Needed: the flange on which the lid of a robot's flameproof battery chamber seals. Forty are made a year. All radii and angles are from the chamber's axis.

1. It joins the top of an aluminium tube, 300 mm outside and 288 inside.
2. The lid is flat underneath and 14 mm thick. It has 20 holes for countersunk M6 × 25 screws on a 314 mm circle, the first 9° from the fore-and-aft line.
3. The battery, 267 mm across its corners, goes in through the opening.
4. Neighbouring lids lift past at 171 mm from the axis.
5. The test pressure is 12 bar.
6. The joint must be metal on metal for at least 12.5 mm, with at least 8 mm before any screw hole and a gap under 0.15 mm.
7. Rain must stay out, and the lid has no room for a seal.

The lid needs a flat, wide face that stays flat after welding. So the ring is laser-cut from 6061-T6 plate, welded to the tube, and only then faced to 14 mm, grooved, drilled and tapped.

The bore is 280 mm, which leaves 6 mm round the battery. The outside is 330 mm, 6 mm short of the neighbouring lids. An O-ring groove for 2 mm cord runs close to the bore, on a 286 mm circle. That leaves 20.6 mm of bare metal outside it, and 9.3 mm up to the lid's screw holes, so the seal takes nothing from the flamepath.

At 12 bar the lid is pushed up with about 77 kN, or 3.9 kN a screw on average. But the flat lid also bows and pries on the flange's outer edge, 8 mm outside the screws, which by a rough sum brings a screw to about 12 kN. The M6 threads go right through, because they lie outside the tube and open to the air, not to the chamber. The screws reach 11 mm into them, which bears about 13 kN in aluminium softened by the weld. That margin is too thin: M6 × 30 screws of class 12.9, which use all 14 mm of thread and bear about 17 kN, must take their place before the pressure test. Their ends then stand 2 mm out below the flange, in the open air.

The part in FreeCAD (millimetres):

```python
"""Drum rim. Faced after welding. The flamepath is the 20 of flange outside the O-ring."""

import math
import FreeCAD as App
import Part
from FreeCAD import Vector

GLAND_DEEP = 1.55
GLAND_WIDE = 2.8
SEAL_OFF = 3  # from the edge of a face to the middle of its groove
DRUM_RIM_D, DRUM_MOUTH, DRUM_RIM_T, DRUM_PCD, DRUM_SCREWS, DRUM_SCREW_START = 330, 280, 14, 314, 20, 9
PZ = Vector(0, 0, 1)


def circle_of(d, n, z=0, start=0):
    turns = [math.radians(start + k * 360 / n) for k in range(n)]
    return [Vector(d / 2 * math.cos(a), d / 2 * math.sin(a), z) for a in turns]


def holes(points, way, d, depth):
    """Holes from the points on a face that looks along way."""
    return [Part.makeCylinder(d / 2, depth, p, -way) for p in points]


def disc(d, low, high):
    return Part.makeCylinder(d / 2, high - low, Vector(0, 0, low))


def seal_groove(d, z):
    """An O-ring's groove along a circle, in a face that looks up."""
    return disc(d + GLAND_WIDE, z - GLAND_DEEP, z).cut(disc(d - GLAND_WIDE, z - GLAND_DEEP, z))


def drum_screws(z):
    return circle_of(DRUM_PCD, DRUM_SCREWS, z, DRUM_SCREW_START)


rim = disc(DRUM_RIM_D, 0, DRUM_RIM_T)
rim = rim.cut(disc(DRUM_MOUTH, 0, DRUM_RIM_T))
rim = rim.cut(seal_groove(DRUM_MOUTH + 2 * SEAL_OFF, DRUM_RIM_T))
rim = rim.cut(holes(drum_screws(DRUM_RIM_T), PZ, 6, DRUM_RIM_T))

result = rim
Part.show(result)
```
